This is the driven wheel of a 195 g classroom robot car. It sits directly on a micro servo's output and carries a rubber tyre.

- The servo's spline has 21 teeth, 4.8 mm over the tips and 4.3 mm at the roots, and is 2.6 mm long. Its end lies 1 mm inboard of the tyre's middle plane. A fixed collar, 11.8 mm in diameter, ends 3 mm further inboard.
- A 2 x 7 mm screw holds the wheel to a 5 mm deep hole in the spline. Its head is 3.8 mm wide and 1.6 mm high and must not stand out beyond the tyre.
- The tyre is 7 mm wide with a free bore of 52.3 mm, and should be stretched by about 2%. Inside it is a central groove 2 mm wide and 0.9 mm deep.
- Loads: 4.5 N on the tread, 0.13 N m at stall.
- Indoor use. 2,000 a year.

Teeth only 0.25 mm deep decide the process: a mould can form them on every wheel. At 2,000 a year, one two-plate tool in ABS does it, parted in the wheel's middle plane with 1 degree of draft each way.

The rim is 53.5 mm in diameter, which stretches the tyre by 1.2 mm, and a 0.9 mm rib fills its groove. Five spokes, 6 mm wide and 3 mm thick, join the rim to a 19.5 mm hub. Rim and spokes are of similar thickness, so they cool evenly. The spokes are slotted and the hub has two small holes.

An 8 mm boss holds the toothed socket, 2.5 mm deep with 0.1 mm of play and a lead-in. The boss stops 0.5 mm short of the servo's collar. On the outside, the screw sits in a pocket 1.4 mm deep, so its head ends 0.3 mm inside the tyre's face, and 4.4 mm of the screw, point included, enters the spline.

CAD program (build123d, mm):

```python
"""Wheel."""

import math
from build123d import *

SPLINE_D = 4.8
SPLINE_ROOT = 4.3
SPLINE_TEETH = 21
WHEEL_W = 7
RIM_D, RIM_BORE = 53.5, 48.5
RIB_H, RIB_W = 0.9, 2  # keeps the tyre on the rim
SPOKES, SPOKE_W, SPOKE_T, SPOKE_ROOT_R = 5, 6, 3, 1.2
SPOKE_SLOT_W, SPOKE_SLOT_FROM, SPOKE_SLOT_TO = 2.2, 11, 22.5
HUB_D, HUB_HOLE, HUB_HOLE_PITCH = 19.5, 2.8, 13
BOSS_D, BOSS_H, BOSS_ROOT_R, SOCKET_FLOOR, SPLINE_PLAY = 8, 3.5, 0.8, 1, 0.1
SCREW_HOLE = 2.2
SCREW_POCKET = 4.8
SCREW_SEAT = 1.6
DRAFT = 1


def outline(*corners, mirrored=False):
    """A face through corners (x, y) or (x, y, radius); mirrored, they are its right half."""
    if mirrored:
        corners += tuple((-x, *rest) for x, *rest in reversed(corners) if x)
    with BuildSketch() as face:
        Polygon(*[corner[:2] for corner in corners], align=None)
        for x, y, *radius in corners:
            if radius:
                fillet(face.vertices().sort_by_distance((x, y, 0))[0], radius[0])
    return face.sketch


def spline(turn=0, play=0):
    """The serrations of the servo's output."""
    angles = [math.radians(turn) + math.pi * k / SPLINE_TEETH for k in range(2 * SPLINE_TEETH)]
    return outline(*[(d / 2 * math.cos(a), d / 2 * math.sin(a)) for a, d in zip(angles, (SPLINE_D + play, SPLINE_ROOT + play) * SPLINE_TEETH)])


lean, half = math.tan(math.radians(DRAFT)) * WHEEL_W / 2, WHEEL_W / 2
bore, seat = RIM_BORE / 2, RIM_D / 2
side = [(bore + lean, half, 0.5), (seat - lean, half, 0.5), (seat, RIB_W / 2), (seat + RIB_H, RIB_W / 2 - 0.3)]
rim, serrations = outline((bore, 0), *side, *[(r, -z, *rest) for r, z, *rest in reversed(side)]), spline(play=SPLINE_PLAY)
with BuildPart() as wheel:
    with BuildSketch() as web:
        Circle(bore + 1)
        Circle(bore + 0.1, mode=Mode.SUBTRACT)
        Circle(HUB_D / 2)
        with PolarLocations(0, SPOKES):
            Rectangle(bore + 0.5, SPOKE_W, align=(Align.MIN, Align.CENTER))
        fillet([corner for window in web.face().inner_wires() for corner in window.vertices()], SPOKE_ROOT_R)
        with PolarLocations((SPOKE_SLOT_FROM + SPOKE_SLOT_TO) / 2, SPOKES):
            RectangleRounded(SPOKE_SLOT_TO - SPOKE_SLOT_FROM, SPOKE_SLOT_W, 0.8, mode=Mode.SUBTRACT)
        with GridLocations(0, HUB_HOLE_PITCH, 1, 2):
            Circle(HUB_HOLE / 2, mode=Mode.SUBTRACT)
    extrude(amount=SPOKE_T, taper=DRAFT)
    with BuildSketch(Plane.XZ):
        add(rim)
    revolve(axis=Axis.Z)
    with BuildSketch():
        Circle(BOSS_D / 2)
    extrude(amount=-BOSS_H, taper=DRAFT)
    fillet(wheel.edges().sort_by_distance((BOSS_D / 2, 0, 0))[0], BOSS_ROOT_R)
    with BuildSketch(Plane.XY.offset(-SOCKET_FLOOR)):  # socket for the 21-tooth servo spline
        add(serrations)
    extrude(amount=-BOSS_H, mode=Mode.SUBTRACT)
    with Locations((0, 0, -BOSS_H)):  # its lead-in
        Cone(SPLINE_D / 2 + 0.2, SPLINE_ROOT / 2, 0.45, align=(Align.CENTER, Align.CENTER, Align.MIN), mode=Mode.SUBTRACT)
    with Locations((0, 0, SPOKE_T)):
        CounterBoreHole(SCREW_HOLE / 2, SCREW_POCKET / 2, SPOKE_T - SCREW_SEAT)

result = wheel.part
```
